On a lawn aerator's frame, an upright 5 mm bracket stands on a 50 mm square beam and carries a shaft bearing 129 mm above the beam's top. The bearing sits on the bracket's outer face, so its 1,000 N load, nearly level and along the bracket, acts 17 mm beside the plate's middle and twists the bracket out of its plane; a piece is needed in the corner between the bracket's inner face and the beam's top. Measured from that corner, the bracket's rear edge is straight for 58 mm upward, the beam's top is flat across 38 mm of its width, and the next wall stands 81 mm inward. Each machine has two such corners, so 400 pieces are needed a year, for outdoor use.

The load twists the bracket by 1,000 N x 17 mm = 17 Nm, which swings its rear edge sideways. A plate set square to the bracket at that edge resists this with its 47 mm width, where the bracket has only its 5 mm thickness.

I use 5 mm S235, the bracket's own thickness, laser-cut, welded along both edges and powder coated with the frame. It is 55 mm high, which stays within the straight part of the bracket's edge. The 47 mm foot leaves 34 mm to the next wall for the welding torch.

The free edge leans in by only 5 mm, to 42 mm at the top, so the support keeps nearly its full width up the bracket. The free top corner has a 6 mm radius. The piece is flat and the same on both faces, so one part serves both sides of the machine.

The part in CadQuery (millimetres):

```python
"""Bracket gusset."""

import cadquery as cq

PLATE_T = 5
GUSSET_W = 47
GUSSET_H = 55

gusset = (
    cq.Workplane("XY")
    .workplane(offset=-PLATE_T / 2)
    .polyline([(0, 0), (0, GUSSET_H), (5 - GUSSET_W, GUSSET_H), (-GUSSET_W, 0)])
    .close()
    .extrude(PLATE_T)
    .edges("|Z")
    .edges(">Y")
    .edges("<X")
    .fillet(6)
)

result = gusset
```
